Right half of a toy's gearbox. Datum: seam x = 0, right is -x, z above the floor; places are y, z in mm.

- Left half: three 2.2 screws enter from this side at -37.6, 52; 9.5, 52.2; -33.2, 69.8.
- Motor: 20.1 round, 15.1 over flats, which face along x; along y from 2.5 to 27.5 at z = 66.7. It has a 6.1 boss at each end, and its terminals come out at y = 27.5, 6.6 above and below its axis.
- Gear pins, 2 thick: at -9.5, 66.7 and -19.4, 60.9, ending at x = -13; at -23, 50, ending at x = -9.5. Their gears end at x = -8, -7.6 and -2.3.
- Crank hub: 9 across, passes out at -8.4, 51.3.
- Turret: 8 journal upright at y = -23, on a 10 x 16 ring whose top is at z = 25.5; carries up to 4 N. The journal's 9.8 flange turns inside the box, from z = 40 to 41.5.
- Upright 3 mm shaft there: needs a bearing under its gear, at z = 44.1. The gear pushes it toward -x.
- Body: 4.1 holes at -29, 43.5 and 12, 72, from x = -14.1.
- Five 0.9 wires pass outside at z = 62. A link moves at x = -22.9.

100,000 yearly.

So many bearings and seats in one piece call for injection moulding. Loads are small, so ABS with 1.6 mm walls will do.

A boss reaches in to each gear and leaves it 0.15 mm of play on this side. The last 3.8 mm of each pin sits in a parallel bore, which holds it straight; the rest of the bore has draft. Ribs cut to the motor's flats keep it from turning.

A half sleeve guides the turret's journal with 0.25 mm of play, and its foot bears on the ring. Above it a forked shelf carries the upright shaft. The fork opens away from this half, so the gear's push seats the shaft in it, and the shaft can be laid in sideways.

Two pegs, 8 mm long with tapered noses, locate the box in the body. Two clips outside take the wires. Their barbs narrow the 1.1 mm gap to about 0.75, which a 0.9 mm wire is pressed past, and they end 2 mm short of the link. Over a closed wall the barbs would be undercuts of 0.22 mm a side in the mould's pull along x, and a plain two-part mould couldn't release them, because steel outside the ribs keeps these from springing. So each clip has barbs on its last 3 mm only, clear of the motor's ribs, and under them a window of about 4 x 1.4 mm in the wall. The mould's core reaches out through the window and forms the barbs' undersides, so they come free without bending. The window's ends lean 3 degrees, because the mould's two sides slide on each other there.

The part in build123d (millimetres):

```python
"""Gearbox right."""

import math
from build123d import *

WALL = 1.8
DRAFT = 0.7  # degrees, on walls, bosses and ribs
SLOPE = math.tan(math.radians(DRAFT))
RIB = 1.4
LEAD_IN = 0.5  # height of the bevel at the tip of the upright shaft's shelf
FAR = 70  # sizes the block that cuts away all past a plane
BIG, SMALL = 2.6, 2.2  # screws for plastics
PILOT = {BIG: 2.05, SMALL: 1.75}
SCREW_FLOOR = 1.6
TURRET_Y = -23
RUN = 0.2
CRANK_HUB = 9
MODULE = 0.5
HEAVY = 0.7
PINION_TEETH = 10
WHEEL_TEETH = 36
LAST_TEETH = 12
CRANK_TEETH = 30
PIN_D = 2
PIN_L = 26
PIN_SEAT, THIRD_PIN_X = 3.8, 3.5  # each end of a pin sits so deep in a parallel bore; the third pin stands so far left, in a boss outside the wall
PIN_SPARE = 0.5  # the left bores are so much deeper, and take the longest pin of ISO 2338
GATE_TRACK = (7.8, 0.4)  # a recess in the left wall round the third gear's boss, in which that gear's gate runs: diameter, depth
THIRD_Z, SECOND_WAY, CROWN_WAY, CRANK_WAY = 50, 72, 30, 5  # height of the third gear; degrees from each gear to the next: the crank gear passes 0.6 clear of the second pinion when the clutch opens
CROWN_SPAN = (-8, 2.3)
SECOND_SPAN = (-7.6, 8.7)
THIRD_SPAN = (-2.3, 12.3)
BEVEL_END = 5.9
CASE_X, CASE_WALL = 12.5, 1.6
CASE = [(-33.5, 39.6), (-3.3, 39.6), (3.7, 46.5), (3.7, 56.3), (27.7, 56.3), (27.7, 77), (0, 77), (-12, 75.7), (-26, 71.3), (-33.5, 63)]  # inside: y, z
CASE_LUGS, CASE_PEGS, PEG_D = [(-37.6, 52), (9.5, 52.2), (-33.2, 69.8)], [(-29, 43.5), (12, 72)], 4
PEG_L = 8  # the pegs enter the body before a crank pin meets its link
MOTOR_SET_BACK, CRADLE_RIBS = 12, (5, 16)  # the motor's front behind the crown gear's axis; ribs behind its front
FORKS, FORK_Z, FORK_GAP, FORK_H, FORK_BARB = [(-12, -5), (17, 24)], 62, 1.1, 6.8, 0.18  # barbed clips hold five wires clear of crank and link; they are on the right half, which lies uppermost in the open body
BARB_L = 3  # each clip has barbs on its last stretch only, over a window in the wall
STEADY = (4.2, 2, 2.6)  # a shelf of the right half bears the upright shaft under its bevel gear: half width, thickness, reach past the seam
THRUST_Z, THRUST = 24.5, (10.06, 16, 1)  # steel shim ring DIN 988: bore, outside, thickness
SWIVEL_D = 8
SWIVEL_FLANGE = 9.8
UPRIGHT_D = 3
SHAFT_PLAY = 0.1
MOTOR_D = 20.1
MOTOR_FLATS = 15.1
MOTOR_L = 25
MOTOR_BOSS = 6.1
MOTOR_TAB_X = 6.6
X, Y, Z = Vector(1, 0, 0), Vector(0, 1, 0), Vector(0, 0, 1)


def polar(radius, degrees):
    return radius * math.cos(math.radians(degrees)), radius * math.sin(math.radians(degrees))


def beside(point, radius, degrees):
    return tuple(a + b for a, b in zip(point, polar(radius, degrees)))


THIRD = (TURRET_Y, THIRD_Z)  # the gears' axes: y, z
SECOND = beside(THIRD, MODULE * (PINION_TEETH + WHEEL_TEETH) / 2, SECOND_WAY)
CROWN = beside(SECOND, MODULE * (PINION_TEETH + WHEEL_TEETH) / 2, CROWN_WAY)
CRANK = beside(THIRD, HEAVY * (LAST_TEETH + CRANK_TEETH) / 2, CRANK_WAY)
GEAR_PINS = [(CROWN, CROWN_SPAN, 0), (SECOND, SECOND_SPAN, 0), (THIRD, THIRD_SPAN, THIRD_PIN_X)]  # axis, its gear's span, the pin's middle
MOTOR = Plane((0, CROWN[0] + MOTOR_SET_BACK, CROWN[1]), x_dir=Z, z_dir=-Y)


def rod(a, b, d, end_d=None):
    a, b = Vector(a), Vector(b)
    plane, length = Plane(a, z_dir=b - a), (b - a).length
    return Solid.make_cone(d / 2, end_d / 2, length, plane) if end_d else Solid.make_cylinder(d / 2, length, plane)


def boss(tip, root, d):
    """A round with draft: d across at its tip, and wider at its root."""
    return rod(tip, root, d, d + 2 * SLOPE * (Vector(root) - Vector(tip)).length)


def brick(x, y, z, root=None, plane=Plane.XY):
    """A block between the pairs x, y and z. With root ("+x", "-z") it has draft, and widens toward that end."""
    spans = [sorted(s) for s in (x, y, z)]
    k = "xyz".index(root[1]) if root else 2
    tip, foot = spans[k][::-1] if root and root[0] == "-" else spans[k]
    i, j = (k + 1) % 3, (k + 2) % 3
    ends = []
    for level, more in ((tip, 0), (foot, SLOPE * abs(foot - tip) * bool(root))):
        corners = [{k: level, i: spans[i][a] + more * (2 * a - 1), j: spans[j][b] + more * (2 * b - 1)} for a, b in ((0, 0), (1, 0), (1, 1), (0, 1))]
        ends.append(Wire.make_polygon([plane.from_local_coords((c[0], c[1], c[2])) for c in corners]))
    return Solid.make_loft(ends, ruled=True)


def turned(outline, plane=Plane.XY):
    """The outline (radius, height) turned about the plane's z."""
    return Solid.revolve(Face(Wire.make_polygon([plane.from_local_coords((r, 0, z)) for r, z in outline])), 360, Axis(plane.origin, plane.z_dir))


def past(plane):
    """All that lies on the plane's +z side."""
    return brick((-2 * FAR, 2 * FAR), (-2 * FAR, 2 * FAR), (0, 2 * FAR), plane=plane)


def motor_outline(more, top, length, less=0.0):
    with BuildSketch(Plane.XY.offset(top)) as outline:
        Circle((MOTOR_D - less) / 2 + more)
        Rectangle(MOTOR_D + 2, MOTOR_FLATS - less + 2 * more, mode=Mode.INTERSECT)
    return Solid.extrude(outline.sketch.face(), -Z * length)


def case_form(more, first, last):
    """The gearbox's inner outline, that much larger, between two values of x."""
    with BuildPart() as form:
        with BuildSketch(Plane.YZ.offset(first)) as outline:
            Polygon(*CASE, align=None)
            if more:
                offset(amount=more)
        extrude(amount=last - first, taper=DRAFT)
    return form.part


def case_neck(more=0.0):
    """The sleeve that the turret turns in; with more, that much thinner."""
    foot, r = THRUST_Z + THRUST[2], SWIVEL_D / 2 + 0.125 + WALL - more
    outline = [(0, foot - more), (r, foot - more), (r, CASE[0][1] - 0.5), (0, CASE[0][1] - 0.5)]
    return turned(outline if more else [(0, foot), (THRUST[0] / 2, foot), (8, foot + 0.05), (8, foot + 1.5), (r, foot + 1.7), *outline[2:]], Plane((0, TURRET_Y, 0)))


def wire_clip(span):
    """Two ribs with a barb inside each tip, which the wires are pressed past."""
    outer, half = CASE_X + CASE_WALL, FORK_GAP / 2
    tip = outer + FORK_H
    outline = [(outer - 1, half - 0.03), (tip - 1.5, half + 0.04), (tip - 1.1, half - FORK_BARB), (tip - 0.8, half - FORK_BARB), (tip, half + 0.35), (tip, half + 1.1), (outer - 1, half + 1.25)]
    ends = brick((outer - 1, tip + 0.1), span, (FORK_Z - 3, FORK_Z + 3), "-x")
    return [Solid.extrude(Face(Wire.make_polygon([(x, span[0] - 1, FORK_Z + side * z) for x, z in outline])), Y * (span[1] - span[0] + 2)) & ends for side in (1, -1)]


def clip_cuts(span):
    """What frees a clip from a two-part mould: no barbs before the last stretch, and under that a window for the mould's core."""
    neck, half, start = CASE_X + CASE_WALL + FORK_H - 1.45, FORK_GAP / 2 + 0.05, span[1] - BARB_L
    ends = []
    for x, lean, more in ((neck, 0.1, 0), (CASE_X - 0.5, 0.5, 0.1)):  # its ends lean 3 degrees, where the mould's two sides slide on each other
        y, z = (start - lean, span[1] + lean), half + more
        ends.append(Wire.make_polygon([(x, y[0], FORK_Z - z), (x, y[1], FORK_Z - z), (x, y[1], FORK_Z + z), (x, y[0], FORK_Z + z)]))
    return [brick((neck - 0.1, neck + 2), (span[0] - 1, start), (FORK_Z - half - 0.05, FORK_Z + half + 0.05), "+x"), Solid.make_loft(ends, ruled=True)]


def shaft_steady():
    """A shelf with a forked bearing, open toward the third gear, whose teeth push the upright shaft into it. The bevel gear's hub runs on its top."""
    (half, thick, reach), top, r = STEADY, THIRD_Z - BEVEL_END - 0.08, (UPRIGHT_D + SHAFT_PLAY) / 2
    mouth = [(0, r), (-0.8, r + 0.01), (-reach - 0.1, r + 1), (-reach - 0.1, -r - 1), (-0.8, -r - 0.01), (0, -r)]
    with BuildPart() as shelf:
        add(brick((-reach, CASE_X + 0.5), (TURRET_Y - half, TURRET_Y + half), (top - thick, top), "+x"))
        add(brick((SWIVEL_FLANGE / 2 + 0.7, CASE_X + 0.5), (TURRET_Y - RIB / 2, TURRET_Y + RIB / 2), (CASE[0][1] - 0.5, top - 1), "+x"))
        add([rod((0, TURRET_Y, top - thick - 1), (0, TURRET_Y, top + 1), 2 * r), past(Plane((-reach, 0, top - LEAD_IN), z_dir=(-1, 0, 2)))], mode=Mode.SUBTRACT)
        add(Solid.extrude(Face(Wire.make_polygon([(x, TURRET_Y + y, top + 1) for x, y in mouth])), -Z * (thick + 2)), mode=Mode.SUBTRACT)
    return shelf.part


def case_half(hand):
    """A half of the gearbox as on the left side. Bosses reach in to each gear's end, and a cradle holds the motor by its flats."""
    front, outer = MOTOR.origin.Y, CASE_X + CASE_WALL
    with BuildPart() as half:
        add([case_form(CASE_WALL, 0, outer), case_neck() - past(Plane.YZ.reverse())])
        add([turned([(0, outer - 1), (PEG_D / 2, outer - 1), (PEG_D / 2 - 0.1, outer + PEG_L - 1.5), (PEG_D / 2 - 1.2, outer + PEG_L), (0, outer + PEG_L)], Plane((0, y, z), z_dir=X)) for y, z in CASE_PEGS])
        if hand < 0:
            add([rib for span in FORKS for rib in wire_clip(span)])
        for y, z in CASE_LUGS:
            with BuildSketch(Plane.YZ):
                with Locations(Location((y, z), {CASE_LUGS[0]: 0, CASE_LUGS[1]: 90}.get((y, z), -40))):
                    SlotCenterPoint((1.2, 0), (0, 0), 4.8)
            extrude(amount=6 if hand > 0 else SCREW_FLOOR, taper=DRAFT)
        add(case_form(0, -1, CASE_X), mode=Mode.SUBTRACT)
        add([brick((0, CASE_X + 0.5), (front + back - 1.35, front + back - 0.17), (CROWN[1] - (7.4 if back == 0 else 11), CROWN[1] + 11), "+x") for back in (0, *(r + 1 for r in CRADLE_RIBS))])
        add([MOTOR.location * motor_outline(0.05, 0.05, MOTOR_L), rod((0, front - 3, CROWN[1]), (0, front + MOTOR_L + 3, CROWN[1]), MOTOR_BOSS + 0.15)], mode=Mode.SUBTRACT)
        add(brick((-1, 1.6), (front + MOTOR_L - 1, front + MOTOR_L + 3), (CROWN[1] - MOTOR_TAB_X - 1.4, CROWN[1] + MOTOR_TAB_X + 1.4)), mode=Mode.SUBTRACT)
        for (y, z), span, shift in GEAR_PINS:
            end, floor, r = max(hand * s for s in span) + 0.15, PIN_L / 2 + hand * shift + 0.05, PIN_D / 2 + 0.01
            if floor > outer:  # the bevel's thrust bears on this boss
                end -= 0.1
                add(rod((end, y, z), (CASE_X + GATE_TRACK[1], y, z), GATE_TRACK[0]), mode=Mode.SUBTRACT)
            add(boss((end, y, z), (CASE_X + 0.5, y, z), 3.75))
            mouth, deep = r + (floor - PIN_SEAT - end) * SLOPE, floor + PIN_SPARE * (hand > 0)
            if hand > 0:  # the left bosses run on outside the wall
                add(boss((deep + RIB, y, z), (outer - 0.5, y, z), 5.5))
            add(turned([(0, end - 1), (mouth + 0.2, end - 1), (mouth + 0.2, end), (mouth, end + 0.25), (r, floor - PIN_SEAT), (r, deep), (0, deep)], Plane((0, y, z), z_dir=X)), mode=Mode.SUBTRACT)
        add([rod((CASE_X - 1, *CRANK), (outer + 1, *CRANK), CRANK_HUB + RUN), rod((0, TURRET_Y, THRUST_Z), (0, TURRET_Y, CASE[0][1] + 1), SWIVEL_D + 0.25)], mode=Mode.SUBTRACT)
        add([boss((-1, y, z), (7, y, z), PILOT[SMALL] - 0.08 if hand > 0 else SMALL + 0.2) for y, z in CASE_LUGS], mode=Mode.SUBTRACT)
        if hand < 0:
            add([cut for span in FORKS for cut in clip_cuts(span)], mode=Mode.SUBTRACT)
            add(shaft_steady())
    return half.part


shape = case_half(-1)

with BuildPart() as other:
    mirror(shape, about=Plane.YZ)

result = other.part
```
